Behind a servo motor's rear bearing a tachometer sits on the shaft, and a resolver must be carried behind it, in line with the shaft. Distances run rearward from the motor's rear face.

- Front neighbour: a hub 65.95 mm across and 12 mm long. A slotted spring pin for a 3 mm hole stands 5 mm out of the face at radius 36, at 90°. It measures 3.3 to 3.5 mm before it is driven, and its free end springs back toward that.
- Rear neighbour: the resolver's plate, seated at 53, with a 65.95 mm spigot 2 mm long. Three M4 screws at radius 41.5 pull it toward the motor.
- Inside: the tachometer, 62 mm across, from 12 to 33. Its four brushes, under 5 mm caps, face outward at 30, at 0°, 90°, 180° and 270°.
- A coupling screw at 41.8 is reached from 90°.
- Brushes must be changed without disturbing the resolver's angle. The tachometer's leads also come out sideways.
- It carries about 0.25 kg and the clamp of the screws.

Both neighbours have the same spigot, so a plain tube with one 66 mm bore lines them up. I turn it from 6061-T6 tube: 74 mm outside, 53 mm long, 4 mm of wall. That leaves 2.5 mm to the M4 screws passing outside.

Four windows, 26 mm round the tube and 24 mm along it, are centred at 35 and so reach from 23 to 47. One size takes in the brush caps at 30 and the coupling screw at 41.8, and lets the leads out. The posts between them are still about 25 mm wide, plenty for a resolver.

Four notches, 3.8 mm wide and 7 mm deep, are cut in the front end in line with the windows. Any of them can take the pin, so the tube goes on in any quarter turn, and its windows always meet the brushes. The pin's free end sets their width: it can be 3.5 mm across, and would jam in a notch of 3.2 mm, which is 0.3 mm too narrow for it. At 3.8 mm even the widest pin has 0.3 mm of play; that does no harm, since the notches only keep the windows over the brushes. The window corners have 6 mm radii, so one sturdy cutter mills them.

The model, in CadQuery:

```python
"""Feedback mount."""

import cadquery as cq

EDGE = 0.5
REAR_HUB_D = 66
MOUNT_D, MOUNT_L, WINDOW_W, WINDOW_L, WINDOW_AT, WINDOW_CORNER = 74, 53, 26, 24, 35, 6
WINDOW_ANGLES, NOTCH_L = (0, 90, 180, 270), 7  # a window for each tachometer brush; any of the notches clocks the mount
SPRING_PIN_D = 3  # nominal diameter: that of the drilled hole


def half_section(*corners):
    """The section to revolve, from corners (diameter, z)."""
    return cq.Workplane("XZ").polyline([(d / 2, z) for d, z in corners]).close()


PIN_SLIP_D = SPRING_PIN_D + 0.8  # the pin's free end can be 3.5 across
MOUNT_BORE = [(REAR_HUB_D + 2 * EDGE, MOUNT_L), (REAR_HUB_D, MOUNT_L - EDGE), (REAR_HUB_D, EDGE), (REAR_HUB_D + 2 * EDGE, 0)]

mount = half_section(*MOUNT_BORE, (MOUNT_D, 0), (MOUNT_D, MOUNT_L)).revolve(360, (0, 0, 0), (0, 1, 0))

# for the tachometer's brushes and leads, and the coupling's screw
window = (
    cq.Workplane("YZ", origin=(0, 0, WINDOW_AT))
    .placeSketch(cq.Sketch().rect(WINDOW_W, WINDOW_L).vertices().fillet(WINDOW_CORNER))
    .extrude(MOUNT_D)
)
notch = cq.Workplane("YZ").slot2D(2 * NOTCH_L, PIN_SLIP_D, 90).extrude(MOUNT_D)

for a in WINDOW_ANGLES:
    mount = mount.cut(window.rotate((0, 0, 0), (0, 0, 1), a))
    mount = mount.cut(notch.rotate((0, 0, 0), (0, 0, 1), a))

result = mount
```
